This shaft carries the tail rotor of a model helicopter. A control rod must slide along its axis to change the blades' pitch while it turns.

Positions along the shaft, from the gears' crossing point:
- bevel gear, bore 5 mm: 6.8 to 16 mm, with an M3 set screw at 12.2 mm
- two ball bearings, bore 5 mm: 16 to 21 and 29 to 34 mm
- rotor hub, bore 5 mm: 34 to 56 mm, with an M3 set screw at 39.5 mm, on the same side

The control rod is 2 mm across. Torque is about 0.15 N m at 6,290 rpm, with about 6.5 N of thrust along the shaft. Gear and hub must come off again, each by its own end of the shaft; the bearings go on over the hub's seat. Quantity: 1,000 a year.

The neighbours ask for a 5 mm shaft with a passage for the rod. I turn it from steel C45 and drill it 2.2 mm right through, which leaves the rod 0.2 mm of play.

Torsion is slight: 150 N mm / 23.6 mm³ = 6 MPa. Steel is there for the set screws, which would dent a softer tube.

A screw that bites into a plain shaft raises a burr, and the gear or hub then sticks or scores its bore. So each screw stands in a sunk flat, 0.4 mm deep and 4 mm long. About 1 mm of wall remains under it. Both flats face the same way, so gear and hub are clocked to each other.

The shaft runs from 6.5 to 56 mm, 49.5 mm in all, and so fills the gear's bore and the hub's. A 0.3 mm chamfer at each end leads it into the gear on one side, and into the bearings and the hub on the other.

The model, in CadQuery:

```python
"""Tail shaft. Hollow, for the control rod; the set screws of gear and hub stand in sunk flats.
It stands on z = 0 with its gear end, 6.5 mm from the gears' crossing point, and z runs toward the hub."""

import cadquery as cq

SLACK = 0.1  # all round the control rod
LEAD_IN = 0.3
SCREW_FLAT, SCREW_FLAT_L = 0.4, 4  # depth and length of the flat under an M3 set screw
LARGE_SCREW = 12.2
TAIL_SHAFT_D = 5
SHAFT_START = 6.5
TAIL_HUB_END = 56
TAIL_HUB_SCREW = 39.5
PITCH_ROD_D = 2


def screw_flat(d, level):
    """For a set screw, on the +x side of a shaft that stands on the z axis."""
    return (
        cq.Workplane("XY")
        .box(d / 2 + SCREW_FLAT, 2 * d, SCREW_FLAT_L, centered=(False, True, True))
        .translate((d / 2 - SCREW_FLAT, 0, level))
    )


TAIL_SHAFT_BORE = PITCH_ROD_D + 2 * SLACK

result = (
    cq.Workplane("XY")
    .circle(TAIL_SHAFT_D / 2)
    .extrude(TAIL_HUB_END - SHAFT_START)
    .edges("%CIRCLE")
    .chamfer(LEAD_IN)
    .faces(">Z")
    .workplane()
    .hole(TAIL_SHAFT_BORE)
)
for level in (LARGE_SCREW, TAIL_HUB_SCREW):
    result = result.cut(screw_flat(TAIL_SHAFT_D, level - SHAFT_START))
```
